- Holds the washable prefilter in the roof of a clean bench and keeps fingers away from the blower underneath.
- Datum: centre of the roof opening, level with the roof's upper face.
- The roof is 1.2 mm sheet with an opening of 700 x 400 mm. The tray hangs from its underside, to which the top edges of its walls are welded round the opening.
- The prefilter lies in the tray and is lifted out upward by hand. Its frame is 696 x 396 mm; the mat under it is 690 x 390 mm. With its grip it is 23.9 mm high, and the grip must not stand above the roof.
- The blower's highest point is at z = -34 mm.
- Air flow is 1150 m³/h downward. All of it must pass the mat, which takes about 25 Pa.
- Load: prefilter 3.3 N, air drag 7 N.
- Room air with lint, 10 to 35 °C.
- 400 pieces a year.

Two heights fix the depth. The prefilter needs 23.9 mm below the roof's surface, and the blower starts 34 mm down. A tray 25 mm deep keeps the grip 1.1 mm below the surface and clears the blower by 7.8 mm.

I cut it by laser from 1.21 mm DC01, fold up four walls and weld the corners shut. With open corners, air could slip round the prefilter's frame. Inside it is 700 x 400 mm, which gives the frame 2 mm of play on each side. The walls are then stitch welded to the roof from below, and tray and roof are powder coated as one. Sealant closes the seam between the stitches, where air could otherwise skip the mat.

The floor has 56 x 3 slots of 116 x 8 mm. A 12 mm test finger does not pass 8 mm. Together they open 0.154 m², so air passes at 0.319 / 0.154 = 2.1 m/s. That is about 0.6 x 2.1² = 2.6 Pa of velocity pressure, little beside the mat's 25 Pa.

The slots cover 668 x 364 mm and lie wholly under the mat, so little air can skip it.

The part in CadQuery (millimetres):

```python
"""Intake tray. z = 0 is the underside of its floor, 26.2 mm below the roof's upper face."""

import cadquery as cq

T = 1.21  # stock sheet: 18 gauge
BEND_R = 1.5  # inside radius
INTAKE_L = 700
INTAKE_W = 400
TRAY_H = 25


def folded(size, height, length, plane):
    """Sheet bent up at both ends to a channel, as long to either side of the plane."""
    edge, bend = size / 2, BEND_R + T
    return (
        cq.Workplane(plane)
        .moveTo(-edge, height)
        .lineTo(-edge, bend)
        .tangentArcPoint((bend, -bend))
        .lineTo(edge - bend, 0)
        .tangentArcPoint((bend, bend))
        .lineTo(edge, height)
        .lineTo(edge - T, height)
        .lineTo(edge - T, bend)
        .tangentArcPoint((-BEND_R, -BEND_R))
        .lineTo(bend - edge, T)
        .tangentArcPoint((-BEND_R, BEND_R))
        .lineTo(T - edge, height)
        .close()
        .extrude(length / 2, both=True)
    )


def pan(length, width, height, short=0.5):
    """A plate on z = 0 with its edges bent up. The bends end `short` before the corners; the walls run on and meet for welding."""
    bend = BEND_R + T
    flat_x, flat_y = length - 2 * bend, width - 2 * bend
    gap = T + 0.2
    walls = cq.Workplane("XY", origin=(0, 0, bend))
    x_walls = walls.rarray(length - T, 1, 2, 1).rect(T, width - 2 * gap).extrude(height - bend)
    y_walls = walls.rarray(1, width - T, 1, 2).rect(length - 2 * gap, T).extrude(height - bend)
    return (
        cq.Workplane("XY")
        .box(flat_x, flat_y, T, centered=(True, True, False))
        .union(folded(length, height, flat_y - 2 * short, "XZ"))
        .union(folded(width, height, flat_x - 2 * short, "YZ"))
        .union(x_walls)
        .union(y_walls)
    )


slots = (
    cq.Workplane("XY")
    .rarray(12, 124, 56, 3)
    .slot2D(116, 8, 90)  # too narrow for a finger
    .extrude(T)
)
tray = pan(INTAKE_L + 2 * T, INTAKE_W + 2 * T, TRAY_H).cut(slots)

result = tray
```
